A mobile robot has a lit bar round each of its four body corners. This piece holds the bar's opal cover in its window from behind and carries the light source.

1. Body sheet: 2 mm thick, outer corner radius 80 mm, a right angle.
2. Window: 32 mm high, round-ended. It starts 60 mm before the bend on the end face and stops 34 mm after it on the side.
3. The opal cover is 5 mm thick, has 0.5 mm of play all round, and must stand 3 mm out of the sheet.
4. A flexible light strip, 12 x 4 mm, sits behind and must shine through.
5. Room: a steel edge lies 25 mm below the window's middle, and another 14 mm beyond the window's end on the end face.
6. Indoor use; knocks from outside must not push the cover in.
7. 240 a year.

Light has to pass through the piece, so it is clear acrylic, 2 mm thick, laser-cut flat and bent hot over a form. The form costs little, which suits 240 a year.

The outer bend radius is 78 mm, the same as the inside of the body sheet, so the piece lies against the sheet all the way round and can be glued there. The opal cover, glued to its front, then stands 5 - 2 = 3 mm out.

It laps the window by 6 mm on every side. That makes it 44 mm high: 22 mm below the middle, 3 mm clear of the steel edge. At the end it stops 8 mm short of the other edge. A blow on the cover presses this lap away from the sheet, so the glue takes it.

The ends are rounded to 21 mm, to follow the window. The piece is symmetrical about its mid-height, so turned over it fits the opposite corner, and one shape serves all four.

The part in FreeCAD (millimetres):

```python
"""Lens backer. The origin is in the middle of the robot's body, level with the window's middle; the end face looks to -y, the side to +x."""

import math

import FreeCAD as App
import Part
from FreeCAD import Vector

BODY_W, BODY_L, BODY_R = 440, 780, 80
SIDE, END = BODY_W / 2, BODY_L / 2
SKIN = 2  # thickness of the body sheet
LIGHT_H = 32
LIGHT_X = 80
LIGHT_Y = 276
BACKER_T = 2
BACKER_LAP = 6


def bent(thick, start, corner, end, radius, z):
    """The section of a sheet that is bent at right angles, from start along x to the outer corner, then along y to end."""
    cx, cy = corner[0] - radius - thick, corner[1] + radius + thick
    outer, inner = radius + thick, radius
    c = math.sqrt(0.5)

    a = Vector(start, cy - outer, z)
    b = Vector(cx, cy - outer, z)
    b_mid = Vector(cx + outer * c, cy - outer * c, z)
    d = Vector(cx + outer, cy, z)
    e = Vector(cx + outer, end, z)
    f = Vector(cx + inner, end, z)
    g = Vector(cx + inner, cy, z)
    g_mid = Vector(cx + inner * c, cy - inner * c, z)
    h = Vector(cx, cy - inner, z)
    i = Vector(start, cy - inner, z)

    return Part.Face(Part.Wire([
        Part.LineSegment(a, b).toShape(),
        Part.Arc(b, b_mid, d).toShape(),
        Part.LineSegment(d, e).toShape(),
        Part.LineSegment(e, f).toShape(),
        Part.LineSegment(f, g).toShape(),
        Part.Arc(g, g_mid, h).toShape(),
        Part.LineSegment(h, i).toShape(),
        Part.LineSegment(i, a).toShape(),
    ]))


out = -SKIN
thick = BACKER_T
height = LIGHT_H + 2 * BACKER_LAP
inset = -BACKER_LAP

x, y = LIGHT_X + inset, LIGHT_Y + inset
section = bent(thick, x, (SIDE + out, -END - out), -y, radius=BODY_R + out - thick, z=-height / 2)
strip = section.extrude(Vector(0, 0, height))
ends = [
    e for e in strip.Edges
    if abs(e.Length - thick) < 0.01
    and (abs(e.CenterOfMass.x - x) < 0.01 or abs(e.CenterOfMass.y + y) < 0.01)
]
strip = strip.makeFillet(height / 2 - 1, ends)

result = strip
Part.show(result)
```
